The control box of a small boat sits on a shelf with a post near its front. A diagonal member is wanted to hold up the shelf's aft end.

- Both seats are upright faces in one plane, and the member lies on their inboard side.
- Top seat: the shelf's side flange, one 4 mm rivet. Bottom seat: a deck rail, one 4 mm rivet, 128 mm further aft and 133 mm lower.
- A hand on the box puts up to 60 N downward on the top rivet.
- An aerial lead runs along the member's inboard face, held by two M4 clips 45 and 150 mm from the top rivet, 4 mm above the line between the rivets.
- Splashes and engine vibration.
- Five are needed each year.

Because both seats share a plane, the brace can stay flat: a laser-cut strip of 2 mm aluminium 5052 with no folds. The rivets are √(128² + 133²) = 185 mm apart, at 46 degrees. A 60 N load at the top puts 60 / sin 46° = 83 N along the strip. It is 28 mm wide, so it buckles at about π² x 70,000 x 18.7 / 185² = 380 N with pinned ends.

The ends are rounded about the rivet holes, which leaves 12 mm of metal round each and no corners to catch a sleeve. Two 4.5 mm holes take the aerial's clips. At 213 mm overall it fits the tumbler, which takes off the burrs.

The part in FreeCAD (millimetres):

```python
"""Box brace."""

import math
import FreeCAD as App
import Part
from FreeCAD import Vector

THIN = 2
CLEAR = {3: 3.4, 4: 4.5, 5: 5.5, 6: 6.6}  # clearance holes
RIVET_HOLE = 4.1
X = Vector(1, 0, 0)


def drill(piece, places, d, depth):
    """Holes at the fasteners' places."""
    return piece.cut([Part.makeCylinder(d / 2, depth + 0.5, place - X * 0.5, X) for place in places])


KEEL = 42  # the hull floats this far over the mud when the ground wheel just touches it
HULL_TOP = KEEL + 104
PLATE_T = 6
DECK = HULL_TOP + PLATE_T
SLEEPER_T = 6
BASE = DECK + SLEEPER_T
RAIL_HOLE_Z = BASE + 15
BOX_Z = 334
BRACE_ENDS, BRACE_W = ((1266, BOX_Z - 26), (1394, RAIL_HOLE_Z + 2)), 28
BRACE_CLIPS = [Vector(0, along, 4) for along in (45, 150)]

length = math.dist(*BRACE_ENDS)
r = BRACE_W / 2
outline = Part.Wire([
    Part.LineSegment(Vector(0, 0, -r), Vector(0, length, -r)).toShape(),
    Part.Arc(Vector(0, length, -r), Vector(0, length + r, 0), Vector(0, length, r)).toShape(),
    Part.LineSegment(Vector(0, length, r), Vector(0, 0, r)).toShape(),
    Part.Arc(Vector(0, 0, r), Vector(0, -r, 0), Vector(0, 0, -r)).toShape(),
])
brace = Part.Face(outline).extrude(X * THIN)
brace = drill(brace, [Vector(0, 0, 0), Vector(0, length, 0)], RIVET_HOLE, 3)
brace = drill(brace, BRACE_CLIPS, CLEAR[4], 3)

result = brace
Part.show(result)
```
